- The flared open end of a soprano saxophone; it radiates the low notes and takes the knocks.
- Datum: the plane of the open rim.
- Joins the body, whose socket is 48.3 mm in diameter and runs from 26 to 30 mm above the datum.
- The body's bore carries on from 47.4 mm at 30 mm, widening at 3.5° included. No step is allowed.
- The rim must grip a hoop of 1.5 mm brass wire, 81.9 mm mean diameter.
- Must pass into a 95 mm wide case pocket.
- Load: 100 N along the axis on one edge of the rim.
- Breath moisture and handling.
- 300 a year.

The bore has to go from about 48 mm to a rim of more than 80 mm in 30 mm of height. That is too much stretch for a rolled cone, so I spin it from a disc of soft C260 brass, 0.8 mm thick.

The cone runs straight down to about 18 mm above the rim. It then turns out on an 18 mm outside radius to 75° from the axis, gentle enough to spin. The edge is rolled 250° round the wire, which makes a 3.1 mm bead and an 85 mm rim, inside the case's 95.

At the top I turn a spigot 48.2 mm in diameter and 4 mm long, leaving 0.05 mm a side for solder. It seats on its shoulder at 26 mm, so the length is set without measuring. The spigot is only 0.29 mm thick at its root. With 100 N on the rim's edge, bending gives 100 × 42.5 / 532 = 8 MPa and the direct load 2 MPa more. Annealed brass yields at 125. The flare's own local bending under that load still has to be tested.

The part in OpenSCAD (millimetres):

```openscad
// Bell. Spun from a disc. The rim is rolled over a wire.

$fn = 96;
SPUN_FN = 240;  // for the large radii about the axis

BELL_D = 85;
TAPER = 1.75;
CONE_R = 25.4;
WALL = 0.8;
FLARE_R = 18;
FLARE_ANGLE = 75;
BEAD_D = 3.1;
BEAD_WRAP = 250;
BELL_L = 30;
END_LAP = 4;  // the spigot and the body's socket lie within the wall, so that outside and bore run on smoothly
SOLDER = 0.1;
eps = 0.01;

function cone_r(z) = CONE_R - z * tan(TAPER);

function polar(r, angle) = r * [cos(angle), sin(angle)];

function arc(centre, r, from, to) =
    let (n = ceil($fn * abs(to - from) / 360))
    [for (i = [0:n]) centre + polar(r, from + (to - from) * i / n)];

function reverse(points) = [for (i = [len(points) - 1:-1:0]) points[i]];

// Halves the wall over the lap that ends at that height.
function socket_d(z) = round(10 * (2 * cone_r(z - END_LAP / 2) - WALL)) / 10;

// Turns down the piece in hand over the lap that ends at that height. It seats on its shoulder.
module spigot(z) {
    difference() {
        children();
        translate([0, 0, z - END_LAP])
            linear_extrude(END_LAP + eps)
                difference() {
                    circle(r = CONE_R, $fn = SPUN_FN);
                    circle(d = socket_d(z) - SOLDER, $fn = SPUN_FN);
                }
    }
}

bead_centre = [BELL_D / 2 - BEAD_D / 2, BEAD_D / 2];

// The wall at that offset from the bore, from the body to the end of the rim, as [r, z].
function bell_line(offset) =
    let (
        bead_r = BEAD_D / 2 - offset,
        flare_r = FLARE_R + WALL - offset,
        lip = bead_centre - polar(bead_r, FLARE_ANGLE),
        flare = polar(flare_r, TAPER) - polar(flare_r, FLARE_ANGLE),
        down = polar(1, FLARE_ANGLE - 90),
        run = (lip.x - flare.x - cone_r(lip.y - flare.y) + WALL - offset) / (down.x + down.y * tan(TAPER)),
        end = lip - down * run,
        top = [cone_r(BELL_L) - WALL + offset, BELL_L]
    )
    concat(
        [top],
        arc(end + polar(flare_r, FLARE_ANGLE), flare_r, 180 + TAPER, 180 + FLARE_ANGLE),
        arc(bead_centre, bead_r, FLARE_ANGLE + 180, FLARE_ANGLE + 180 + BEAD_WRAP)
    );

module bell() {
    inner = bell_line(0);
    outer = bell_line(WALL);
    rotate_extrude($fn = SPUN_FN)
        polygon(concat(inner, reverse(outer)));
}

spigot(BELL_L) bell();
```
